Students change a robot's battery from below. The pack should come out together with the cover that closes the floor.

Datum: the cover's centre, on its underside; x across the pack, y along it.
- Pack: 68 mm long, 37 wide, 19 high, 98 g, with its end edges rounded to 2 mm. It lies on the cover.
- A hook-and-loop strap, 20 x 0.8 mm, holds it down. The pack must not slide out lengthwise when the robot is stood on end.
- The floor is 1.9 mm thick, and the cover must lie flush in it. The opening will be cut to suit the cover.
- M3 threads wait above the floor at x = ±26, y = 0; screws come from below.
- The ground is 6 mm below, and nothing may hang lower than 2 mm under the floor.

1,000 a year; indoors.

Flush in a 1.9 mm floor means a 1.9 mm plate, so I use aluminium 5052, laser cut, bent and painted. It bends cleanly at the 2 mm inside radius I need.

The strap stops the pack from lifting but would let it slide, so both ends are bent up as stops, 40 mm wide. They stand 69 mm apart inside, which leaves the pack 0.5 mm at each end. Their tops are 11 mm above the underside, close to the pack's mid-height, with 3 mm rounded corners.

Two slots, 2.5 x 22 mm, lie at x = ±19.4, just outside the pack, so the strap runs straight down its sides. Under the plate it adds only 0.8 mm.

The screws stand beyond the strap, so the plate widens there into an ear on each side, out to x = ±31, with a 3.6 mm hole. The ears taper back to the 40 mm width by y = ±28, and the rounded corners keep the opening in the floor free of sharp notches there.

The part in CadQuery (millimetres):

```python
"""Battery hatch. Both ends are bent up, and stop the pack lengthwise."""

import cadquery as cq

PLATE_T = 1.9  # the same as the floor
M3_CLEAR = 3.4
PACK_L = 68
PACK_W = 37
BELT_T = 0.8
BELT_SLOT = (2.5, 22)
BELT_SLOT_PITCH = PACK_W + BELT_T + 1
STOP_W, STOP_H, STOP_CORNER_R, STOP_BEND_R, STOP_PLAY = 40, 11, 3, 2, 0.5
STOP_Y = PACK_L / 2 + STOP_PLAY  # inner face
HATCH_NECK_Y = 28
HATCH_EAR = (31, 10)
HATCH_CORNER_R = 5
HATCH_SCREW_X = 26


def hatch_plate(end_y):
    """The plate of the hatch as far as end_y: as wide as its stops at both ends, with an ear on each side."""
    side = [(STOP_W / 2, end_y), (STOP_W / 2, HATCH_NECK_Y), HATCH_EAR]
    side += [(x, -y) for x, y in side[::-1]]
    return (
        cq.Workplane("XY")
        .polyline(side[::-1] + [(-x, y) for x, y in side])
        .close()
        .extrude(PLATE_T)
        .edges("|Z")
        .filter(lambda e: abs(e.Center().y) < HATCH_NECK_Y + 0.1)
        .fillet(HATCH_CORNER_R)
    )


def hatch_holes_sketch():
    """Two slots for the strap, and two screw holes."""
    return (
        cq.Sketch()
        .rarray(BELT_SLOT_PITCH, 1, 2, 1)
        .rect(*BELT_SLOT)
        .reset()
        .vertices()
        .fillet(0.8)
        .reset()
        .rarray(2 * HATCH_SCREW_X, 1, 2, 1)
        .circle(M3_CLEAR / 2 + 0.1)
        .reset()
    )


bend_y, outer_y = STOP_Y - STOP_BEND_R, STOP_Y + PLATE_T
bend_z = PLATE_T + STOP_BEND_R
hatch = (
    cq.Workplane("YZ")
    .moveTo(0, 0)
    .lineTo(bend_y, 0)
    .tangentArcPoint((outer_y, bend_z), relative=False)
    .lineTo(outer_y, STOP_H)
    .lineTo(STOP_Y, STOP_H)
    .lineTo(STOP_Y, bend_z)
    .tangentArcPoint((bend_y, PLATE_T), relative=False)
    .lineTo(0, PLATE_T)
    .mirrorY()
    .extrude(STOP_W / 2, both=True)
    .faces(">Z")
    .edges("|Y")
    .fillet(STOP_CORNER_R)
)
hatch = hatch.union(hatch_plate(bend_y))
hatch = hatch.cut(cq.Workplane("XY").placeSketch(hatch_holes_sketch()).extrude(PLATE_T))

result = hatch
```
